Background: a toy car's motor drives a cross shaft through a worm, and this is the wheel on that shaft. Datum: the cross shaft's axis.

Requirements:

- Ratio 48:1 with a single-start nylon worm of module 0.5, 20 degrees, 6 mm across its tips, with 0.25 mm of backlash cut in.
- The worm's axis passes 14.35 mm from the datum at right angles. That distance includes 0.1 mm for scatter in the wooden bearings.
- Shaft: plain steel wire, 2 mm, which floats 0.3 mm endways each way.
- Torque: 9.6 N mm at rated load. Slipping parts further on limit it to 16 N mm.
- The nearest wood is 12.5 mm from the axis, in a gap 7 mm wide.
- Up to 250 rpm, dry, indoors.
- Pressed on by the maker in a jig; 50,000 a year.

The ratio gives 48 teeth, and the centre distance fixes their depth. Standard teeth would stand 0.25 mm too far out, so the profile is shifted inward by half a module. The tips come to 24.5 mm across, clear of the wood.

The teeth are straight, which moulds in a plain two-part tool. The worm's thread slopes by 0.1, so over a 1.5 mm face the mismatch is 0.15 mm, within the 0.25 mm of backlash. A face of 3 mm would use it up.

That face is too short to grip a shaft, so a 4.5 mm hub makes the bore 3 mm long. Three crush ribs hold over 2.4 mm, about 60 N mm when new by estimate. Half of that after creep still exceeds 16.

Acetal suits the dry running against nylon. Four 2 mm holes pierce the web.

The model, in build123d:

```python
"""Worm wheel."""

import math
from build123d import *

BORE_D, BORE_DRAFT = 2.05, 0.6
CRUSH_RIBS, CRUSH_RIB_W, CRUSH_BORE_D = 3, 0.35, 1.9
LEAD_IN = 0.3
DRAFT, ROOT_R = 1, 0.4
LEAN = math.tan(math.radians(DRAFT))
MODULE, PRESSURE, TOOTH_ROOT_R = 0.5, 20, 0.15
GEAR_TEETH, GEAR_SHIFT, GEAR_W = 48, -0.5, 1.5
GEAR_HUB_D, GEAR_HUB_L = 4.5, 1.5
GEAR_HOLES, GEAR_HOLE_D, GEAR_HOLE_R = 4, 2, 6


def rounded(corners):
    """A polygon; a third number rounds that corner."""
    with BuildSketch() as outline:
        Polygon(*[c[:2] for c in corners], align=None)
        for x, y, *radius in corners:
            if radius:
                fillet(outline.vertices().sort_by_distance((x, y, 0))[0], radius[0])
    return outline.sketch


def polar(radius, angle):
    return radius * math.cos(math.radians(angle)), radius * math.sin(math.radians(angle))


def gear_outline(teeth, shift=0):
    """Involute teeth; the first one points along x."""
    pressure, pitch = math.radians(PRESSURE), MODULE * teeth / 2
    base, tip, root = pitch * math.cos(pressure), pitch + MODULE * (1 + shift), pitch - MODULE * (1.25 - shift)
    start = max(base, root)

    def half(radius):
        roll = math.acos(min(base / radius, 1))
        return math.degrees((math.pi / 2 + 2 * shift * math.tan(pressure)) / teeth + math.tan(pressure) - pressure - math.tan(roll) + roll)

    with BuildSketch() as outline:
        with BuildLine():
            for k in range(teeth):
                middle, step = 360 * k / teeth, 360 / teeth
                for side in (-1, 1):
                    ThreePointArc(*[polar(r, middle + side * half(r)) for r in (start, (start + tip) / 2, tip)])
                    if root < start:
                        Line(*[polar(r, middle + side * half(start)) for r in (root, start)])
                CenterArc((0, 0), tip, middle - half(tip), 2 * half(tip))
                CenterArc((0, 0), root, middle + half(start), step - 2 * half(start))
        make_face()
        fillet(outline.vertices().filter_by(lambda v: math.hypot(v.X, v.Y) < root + 0.01), TOOTH_ROOT_R)
    return outline.sketch


def bore(bottom, top, blind=False, grip=None):
    """The room for a 2 mm shaft, with lead-ins at its open ends. grip: the ribs' from and to, if they don't run all along."""
    r = BORE_D / 2
    far = [(r, top)] if blind else [(r, top - LEAD_IN), (r + LEAD_IN, top)]
    start, end = grip or (bottom + LEAD_IN, far[0][1])
    mouth = [(r + (start - bottom - LEAD_IN) * math.tan(math.radians(BORE_DRAFT)), bottom + LEAD_IN)] if grip else []
    with BuildPart() as room:
        with BuildSketch(Plane.XZ):
            Polygon((0, bottom), (r + LEAD_IN, bottom), *mouth, (r, start), *far, (0, top), align=None)
        revolve(axis=Axis.Z)
        with BuildSketch(Plane.XY.offset(start)):
            with PolarLocations(r, CRUSH_RIBS, 90):
                Rectangle(r, CRUSH_RIB_W)
            Circle(CRUSH_BORE_D / 2, mode=Mode.SUBTRACT)
        extrude(amount=end - start, mode=Mode.SUBTRACT)
    return room.part


hub, top = GEAR_HUB_D / 2, GEAR_W + GEAR_HUB_L
with BuildPart() as wheel:
    with BuildSketch():
        add(gear_outline(GEAR_TEETH, GEAR_SHIFT))
        with PolarLocations(GEAR_HOLE_R, GEAR_HOLES):
            Circle(GEAR_HOLE_D / 2, mode=Mode.SUBTRACT)
    extrude(amount=GEAR_W)
    with BuildSketch(Plane.XZ):  # hub
        add(rounded([(0, 0), (hub + 1, 0), (hub + 1, GEAR_W), (hub + LEAN * GEAR_HUB_L, GEAR_W, ROOT_R), (hub, top), (0, top)]))
    revolve(axis=Axis.Z)
    add(bore(0, top), mode=Mode.SUBTRACT)

result = wheel.part
```
